A drone motor runs on two 6901 bearings (12 × 24 × 6 mm) pressed into one 24 mm bore of an aluminium base. Their facing sides are 11 mm apart. The inner rings are held at that distance by a stainless spacer 15 mm across; the inner rings themselves measure 15.8 mm and turn with it. I need the piece that keeps the outer rings apart.

The far side of the upper outer ring bears on a lip with a 21 mm bore. Rotor thrust pulls upward with up to 84 N, and some of that can pass through your piece. The motor may warm up by 60 K. Build quantity is 600 a year.

This is a plain ring, turned from bar. Its length is 11 mm, the same as the inner spacer, so that neither bearing is loaded axially by the other. That holds only if the two lengths truly agree, as the bearings have just a few hundredths of a millimetre of axial play. At ISO 2768-m, ±0.2 mm, the spacers could differ by 0.4 mm and the clamped inner rings would load the balls. Turn both spacers to 11 ±0.01 mm, which keeps them within 0.02 mm of each other.

It is 23.9 mm across, so it slips into the 24 mm bore without a press fit. Here too ±0.2 mm is too wide, as a ring of 24.1 mm would not go in: turn it to 23.9 ±0.05 mm. The bore is 21 mm, like the lip, so both sides of the upper outer ring are held over the same band. That also leaves 2.6 mm all round to the turning inner rings. A 0.3 mm chamfer on both outer edges helps it in.

Even with the whole 84 N through its end face of about 80 mm², the stress is 1 MPa, so 6061 is ample. Warmed by 60 K it outgrows the stainless spacer by only 11 × 60 × 6.4 × 10⁻⁶ = 0.004 mm.

The model, in CadQuery:

```python
"""Outer spacer."""

import cadquery as cq

PILOT_Z = 15
LIP_D = 21
BEARING_D = 24
BEARING_W = 6
BEARING_Z = (PILOT_Z, 32)
RING_CHAMFER = 0.3


def ring(outer, bore, length, edge=RING_CHAMFER):
    return (
        cq.Workplane("XY")
        .circle(outer / 2)
        .extrude(length)
        .faces("<Z or >Z")
        .edges()
        .chamfer(edge)
        .cut(cq.Workplane("XY").circle(bore / 2).extrude(length))
    )


SPACER_L = BEARING_Z[1] - BEARING_Z[0] - BEARING_W
OUTER_SPACER = (BEARING_D - 0.1, LIP_D, SPACER_L)

result = ring(*OUTER_SPACER)
```
